The last gear in a slope mower's track drive sits on the sprocket shaft. Axial sizes run from the face of the shaft's collar.

- Pinion: 12 teeth, module 1.5, 20 degrees, profile shift +0.3. Its axis is 53.25 mm away, and its teeth reach from -1 to 22 mm.
- Shaft seat: 30.03 mm, for a press fit in a 30 mm bore, with an 8 × 7 × 32 mm key centred at 17.5 mm.
- A ball bearing, 25 × 52 mm, starts at 36 mm. The gear must hold it off the collar, touching only its inner ring, 33.6 mm across.
- Room: radius 47 mm up to 22.5 mm, then a 52 mm bore as far as the bearing.
- Torque 63 N m continuous and 157 N m peak, both ways, at 114 rpm, in grease.
- 800 a year.

The centre distance fixes the teeth: 2 × 53.25 / 1.5 - 12 = 59. A shift of -0.3 balances the pinion's, so the distance stays standard.

At peak the tooth force is 157 / 0.04425 = 3.5 kN. With a 20 mm face and a form factor near 0.4, the root stress is 3,500 / (20 × 1.5 × 0.4) = about 290 MPa. That, and the pinion's repeated contact, call for hobbed teeth in case-hardened 16MnCr5. The pinion overlaps the face at both sides.

Beyond the teeth the room narrows, so a 48 mm hub carries on inside the bore. It makes the gear 36 mm long, which spans collar to bearing and covers the whole key. The last 1.5 mm tapers to a 33.6 mm nose that clears the bearing's outer ring and seal. The bore is pressed onto the shaft as well as keyed, so reversing does not work it loose.

CAD program (build123d, mm):

```python
"""Output wheel."""

import math
from build123d import *

BEARINGS = {6003: (17, 22.8, 35, 10), 6204: (20, 28.6, 47, 14), 6205: (25, 33.6, 52, 15), 6301: (12, 19.5, 37, 12)}  # bore, inner ring, outside, width
KEYS = {5: (5, 3, 2.3), 8: (7, 4, 3.3)}  # DIN 6885 by width: height, depth in the shaft, depth in the hub
OUTPUT_TEETH = 59
OUTPUT_M = 1.5
SHIFT = 0.3
BACKLASH = 0.08
OUTPUT_Z = (8, 28)
MAIN_BEARING_Z = 44
OUTPUT_SEAT_D = 30
OUTPUT_HUB_D = 48
OUTPUT_KEY = (8, 32, 25.5)


def polar(radius, angle):
    return radius * math.cos(math.radians(angle)), radius * math.sin(math.radians(angle))


def turned(profile):
    """A solid of revolution about z through points (radius, z); a third number rounds that corner."""
    with BuildPart() as body:
        with BuildSketch(Plane.XZ) as section:
            with BuildLine():
                Polyline(*[point[:2] for point in profile], close=True)
            make_face()
            for point in profile:
                if len(point) == 3:
                    fillet(section.vertices().sort_by_distance((*point[:2], 0))[0], point[2])
        revolve(axis=Axis.Z)
    return body.part


def gear_outline(module, teeth, shift):
    """Involute teeth of 20 degrees, one of them on +x."""
    pressure = math.radians(20)
    pitch_r = module * teeth / 2
    base, root, tip = pitch_r * math.cos(pressure), pitch_r - module * (1.25 - shift), pitch_r + module * (1 + shift)
    at_base = (math.pi * module / 2 + 2 * shift * module * math.tan(pressure) - BACKLASH) / (2 * pitch_r) + math.tan(pressure) - pressure

    def half(r):
        roll = math.acos(min(base / r, 1))
        return math.degrees(at_base - math.tan(roll) + roll)

    low = max(base, root)
    radii = [low + (tip - low) * f for f in (0, 0.15, 0.5, 1)]
    edges = []
    for k in range(teeth):
        middle, step = 360 * k / teeth, 360 / teeth
        rising, falling = ([polar(r, middle + way * half(r)) for r in radii] for way in (-1, 1))
        edges += [Edge.make_spline([Vector(p) for p in rising]), Edge.make_line(rising[-1], falling[-1]), Edge.make_spline([Vector(p) for p in falling[::-1]])]
        floor = [falling[0], polar(low, middle + step - half(low))]
        if root < base:
            floor[1:1] = [polar(root, middle + half(low)), polar(root, middle + step - half(low))]
        edges += [Edge.make_line(a, b) for a, b in zip(floor, floor[1:])]
    return Face(Wire(edges))


def keyed_bore(bore, width):
    with BuildSketch() as hole:
        Circle(bore / 2)
        Rectangle(bore / 2 + KEYS[width][2], width, align=(Align.MIN, Align.CENTER))
    return hole.sketch


def output_wheel_hub():  # its nose bears on the main bearing's inner ring only
    r, nose, end = OUTPUT_HUB_D / 2, BEARINGS[6205][1] / 2, MAIN_BEARING_Z - OUTPUT_Z[0]
    return [(r, OUTPUT_Z[1] - OUTPUT_Z[0]), (r, end - 2), (r - 0.5, end - 1.5), (nose + 1.5, end - 1.5), (nose, end)]


module = OUTPUT_M
teeth = OUTPUT_TEETH
hub = output_wheel_hub()
bore = OUTPUT_SEAT_D
key = OUTPUT_KEY[0]

with BuildPart() as wheel:
    extrude(gear_outline(module, teeth, -SHIFT), amount=hub[0][1], dir=(0, 0, 1))
    add(turned([(0, hub[0][1]), *hub, (0, hub[-1][1])]))
    extrude(keyed_bore(bore, key), amount=hub[-1][1], mode=Mode.SUBTRACT)

result = wheel.part
```
